A camera head turns endlessly on a hollow motor shaft, and a slip ring below it must turn along. This part links the two. Heights are from the top face of the shaft's pilot.

- Shaft: 7 mm bore. The pilot, 12 mm across, has a slot 3 wide and 1.8 deep right across it.
- Slip ring rotor: 5 mm, its tip at -28, with two flats 4 mm apart over the last 8 mm. It may sit slightly off the shaft's axis and must not be side-loaded.
- Four leads, two of 2.2 and two of 2.0 mm, leave the rotor's tip, run up the shaft and turn out to one side at the top.
- An arm lies 0.5 mm above the pilot. A cable way in it, 5.5 mm high, is open over the shaft and over one end of the slot, and takes the leads out square to the slot. The arm covers the slot's other end, from 4 mm off the axis outward.
- Fitted from above over the leads, without tools.
- Torque: only the slip ring's friction. Five a year.

The leads need the middle of the shaft, so the link has to be a tube round them. With a 7 mm bore outside and four leads inside, I settle on 6.7 mm outside and 5.3 mm inside. The 0.7 mm wall is ample for slip ring friction.

The lower end is a fork with a 4.15 mm gap. It reaches 5 mm down over the rotor's flats, and a cone at its mouth guides it on. At the top, two lugs 2.85 wide and 11 mm across drop into the pilot's slot and turn the tube. Nothing is clamped: 0.15 mm of radial play lets the tube float, so an off-centre rotor isn't pushed sideways. The arm above keeps it in, by the one lug that it covers.

Beside the lugs the tube is cut away 2 mm deep on one side and 4.5 mm on the other, where the leads turn out. It is turned and drilled from 6061-T6, then fork and lugs are milled.

CAD program (build123d, mm):

```python
"""Slip ring coupling. It slides down over the leads into the pan shaft, until its fork is on the rotor's flats and its lugs lie in the hub's slot; the pan arm keeps it there. z = 0 is at the rotor's tip; the pilot's top face, from which the brief gives heights, is at z = 28."""

from build123d import *

MOTOR_L = 26
HUB_BORE = 7
HUB_PILOT_L = 2
HUB_SLOT_W, HUB_SLOT_DEPTH = 3, 1.8  # across the pilot: the pan hub drives the slip ring by it
SLIP_ROTOR_D = 5
SLIP_FLATS = 4
COUPLING_END, COUPLING_FORK_L, COUPLING_PLAY, COUPLING_LUGS_D, COUPLING_SIDES = -5, 6, 0.15, 11, {1: 2, -1: 4.5}
UP, DOWN = (Align.CENTER, Align.CENTER, Align.MIN), (Align.CENTER, Align.CENTER, Align.MAX)


def half_section(points):
    """A closed outline of (radius, z), to be turned about z."""
    with BuildSketch(Plane.XZ) as section:
        Polygon(*points, align=None)
    return section.sketch


COUPLING_TOP, COUPLING_R, COUPLING_BORE = MOTOR_L + HUB_PILOT_L, HUB_BORE / 2 - COUPLING_PLAY, SLIP_ROTOR_D + 2 * COUPLING_PLAY
COUPLING_FORK_W, COUPLING_LUG_W = SLIP_FLATS + COUPLING_PLAY, HUB_SLOT_W - COUPLING_PLAY
COUPLING_OUTLINE = [(COUPLING_R - 0.2, COUPLING_END), (COUPLING_R, COUPLING_END + 0.2), (COUPLING_R, COUPLING_TOP - HUB_SLOT_DEPTH), (COUPLING_LUGS_D / 2, COUPLING_TOP - HUB_SLOT_DEPTH)]

root = COUPLING_END + COUPLING_FORK_L - 0.5
inside = [(COUPLING_BORE / 2, COUPLING_TOP), (COUPLING_BORE / 2, root), (0, root), (0, COUPLING_END + COUPLING_BORE / 2), (COUPLING_BORE / 2, COUPLING_END)]
with BuildPart() as coupling:
    revolve(half_section([*COUPLING_OUTLINE, (COUPLING_LUGS_D / 2, COUPLING_TOP), *inside]), Axis.Z)
    with Locations((0, 0, COUPLING_END)):
        Box(COUPLING_FORK_W, HUB_BORE, COUPLING_FORK_L, align=UP, mode=Mode.SUBTRACT)
    for side, depth in COUPLING_SIDES.items():  # two lugs are left of the collar; the leads turn out on the deeper side
        with Locations((side * (COUPLING_LUG_W + COUPLING_LUGS_D) / 2, 0, COUPLING_TOP)):
            Box(COUPLING_LUGS_D, COUPLING_LUGS_D, depth, align=DOWN, mode=Mode.SUBTRACT)

result = coupling.part
```
